The wheelhead of a tool grinder is raised by a screw of 5 mm lead, and one handwheel turn must lift it 1 mm. Design the worm on the handwheel shaft. The screw locks itself, so the worm needn't.

- Its wheel is bronze: 20 right-hand teeth, normal module 3, pressure angle 20°, 63.5 mm pitch diameter, 24 mm wide. Centre distance is 50 mm.
- Along the shaft, from the wheel's axis: a 28 mm shoulder ends 22 mm to the left, and a 20.01 mm seat follows. At 31 mm to the right the shaft has a 5 mm cross hole. A spacer fills what is left up to a bearing at 114 mm.
- Everything enters endwise through a 60 mm hole.

Load: 40 N at 100 mm radius is 4 N m. At 5:1 the wheel pushes back with at most 4 × 5/0.0318 = 630 N. Oil drips on the gears. 200 a year.

A 5:1 ratio with a 20-tooth wheel calls for four starts. The centre distance leaves 2 × 50 − 63.5 = 36.5 mm for the pitch diameter, which makes the lead angle 19.2°. So steep a worm wouldn't hold a load, but the lift screw does that.

The thread is 44 mm long. The wheel's tips reach past the worm's pitch line over about 28 mm, so the mesh lies well inside the ends. Over the threads the worm measures 42.5 mm and passes the 60 mm hole.

A hub 16 mm long carries a 5 mm cross hole for a pin. At 28 mm it is smaller than the 29 mm thread root, so the threading tool runs out freely. Each side of the pin takes 4,000/20 = 200 N.

C45 runs well against the bronze wheel. The 20.03 mm bore and the four starts are cut in one set-up on the lathe, so the thread runs true to the shaft.

CAD program (FreeCAD, mm):

```python
"""Worm."""

import math
import FreeCAD as App
import Part
from FreeCAD import Vector

WORM_MODULE = 3
WORM_STARTS = 4
WORM_D = 36.5
WORM_L = 44
WORM_BACKLASH = 0.3
WORM_BORE, WORM_PIN_Z, WORM_HUB_END = 20.03, WORM_L / 2 + 9, WORM_L / 2 + 16
WORM_LEAD_ANGLE = math.asin(WORM_MODULE * WORM_STARTS / WORM_D)
WORM_LEAD = math.pi * WORM_D * math.tan(WORM_LEAD_ANGLE)
PRESSURE = math.radians(20)
WORM_FLANK = math.tan(PRESSURE) / math.cos(WORM_LEAD_ANGLE)
SIDES = (-1, 1)


def polar(radius, angle):
    return Vector(radius * math.cos(math.radians(angle)), radius * math.sin(math.radians(angle)), 0)


def turned(profile):
    """Revolves a profile of (radius, z) about z."""
    points = [Vector(r, 0, z) for r, z in profile]
    face = Part.Face(Part.makePolygon(points + points[:1]))
    return face.revolve(Vector(0, 0, 0), Vector(0, 0, 1), 360)


def toothed(count, flank):
    """A toothed outline from one flank's (radius, half angle), root to tip."""
    edges = []
    for k in range(count):
        middle, pitch = 360 * k / count, 360 / count
        rise, fall = ([polar(r, middle + s * a) for r, a in flank] for s in SIDES)
        up, down = Part.BSplineCurve(), Part.BSplineCurve()
        up.interpolate(rise)
        down.interpolate(fall[::-1])
        tip = Part.Arc(rise[-1], polar(flank[-1][0], middle), fall[-1])
        root = Part.Arc(fall[0], polar(flank[0][0], middle + pitch / 2), polar(flank[0][0], middle + pitch - flank[0][1]))
        edges += [curve.toShape() for curve in (up, tip, down, root)]
    return Part.Wire(edges)


def helical(profile, length, twist, phase=0):
    """A right-handed twisted prism about z = 0."""
    spine = Part.Wire([Part.makeLine(Vector(0, 0, 0), Vector(0, 0, length))])
    helix = Part.makeHelix(360 / twist * length, length, 1)
    sweep = Part.BRepOffsetAPI.MakePipeShell(spine)
    sweep.setAuxiliarySpine(helix, True, 0)
    sweep.add(profile, False, False)
    sweep.build()
    sweep.makeSolid()
    place = App.Placement(Vector(0, 0, -length / 2), App.Rotation(Vector(0, 0, 1), phase - twist / 2))
    return sweep.shape().transformed(place.toMatrix())


heights = [WORM_MODULE * k for k in (-1.25, -0.7, -0.1, 0.45, 1)]
flank = [(WORM_D / 2 + h, 360 / WORM_LEAD * (WORM_LEAD / WORM_STARTS / 4 - WORM_BACKLASH / 2 - h * WORM_FLANK)) for h in heights]
worm = helical(toothed(WORM_STARTS, flank), WORM_L, 360 * WORM_L / WORM_LEAD, 180 / WORM_STARTS)
hub = turned([(0, WORM_L / 2), (14, WORM_L / 2), (14, WORM_HUB_END - 0.5), (13.5, WORM_HUB_END), (0, WORM_HUB_END)])
worm = worm.fuse(hub)
worm = worm.cut(Part.makeCylinder(WORM_BORE / 2, 2 * WORM_L, Vector(0, 0, -WORM_L)))
worm = worm.cut(Part.makeCylinder(5 / 2, 30, Vector(-15, 0, WORM_PIN_Z), Vector(1, 0, 0)))

result = worm
Part.show(result)
```
